A robot's rods end in open aluminium cups that ride on hardened, ground 16 mm steel balls without grease. Each cup has a flat-bottomed bore of 18 mm, which starts 1 mm beyond the ball's centre and ends at 8.5 mm, and needs a replaceable bearing surface in it. Springs press it on the ball with 75 N and the rod loads it sideways with up to 600 N while it swings 29° each way; play must stay small because it shows up at the gripper, and 360 are needed a year.

Dry running on polished steel suits acetal, which also turns cleanly; each liner is finished and parted off in one chucking.

It fills the bore down to the floor and stands 0.5 mm out of its mouth, 8 mm high in all. Ending 0.5 mm short of the ball's equator, it can still be lifted off, and it wraps the ball to 86°. A liner flush with the bore would end 1 mm short, and sideways that is too little: at its lip, 600 N pushes the cup off with 600 × tan 7.2° = 76 N, and the springs hold it with 75 N, so only friction would keep it on. At 0.5 mm the push is 600 × tan 3.6° = 38 N, half of what the springs hold. The part outside the bore is only half as long as its wall is thick, so it stays stiff without aluminium behind it. A load of 600 N over about 90 mm² of projected seat is 7 MPa, modest for acetal.

The wall is only about 1 mm, so the press fit changes the seat. I make the outside 18.08 mm for a light grip and turn the seat to 16.14 mm; pressed in, it should close by about as much as the grip, 0.08 mm, to about 16.06 mm, which leaves the 0.06 mm of play that I aim at. The first batch has to confirm that.

A small taper at the back starts it in the bore. The springs keep it on the floor. A 7 mm hole at the pole is there to hook a worn liner out. A plain hole's edge would lie flat on the floor and give a hook nothing to catch, so the hole has a square step at the back, 9 mm across and 0.7 mm deep, cut from inside before parting off. A hook would slide off a 45° chamfer.

CAD program (OpenSCAD, mm):

```openscad
// Cup liner.

$fn = 96;

ball = 16;
liner_mouth = 0.5;  // from the ball's centre: the liner stands 0.5 out of its bore and ends just short of the ball's equator, so that it holds sideways and can be lifted off against the springs
liner_d = 18;
liner_back = 8.5;
liner_hole = 7;
liner_lead = [0.4, 1];
hook_step = [9, 0.7];  // diameter and depth of the step behind the hole, where a hook catches a worn liner
liner_fit = 0.08;  // the liner's grip in its socket
seat_closure = 0.08;  // what is allowed for the closing of its seat
ball_play = 0.06;  // the play aimed at

seat_d = ball + ball_play + seat_closure;  // as turned, before the liner is pressed in

r = (liner_d + liner_fit) / 2;

module liner() {
    rotate_extrude()
        difference() {
            polygon([
                [liner_hole / 2, liner_mouth],
                [r, liner_mouth],
                [r, liner_back - liner_lead[1]],
                [r - liner_lead[0], liner_back],
                [hook_step[0] / 2, liner_back],
                [hook_step[0] / 2, liner_back - hook_step[1]],
                [liner_hole / 2, liner_back - hook_step[1]]
            ]);
            circle(d = seat_d);
        }
}

liner();
```
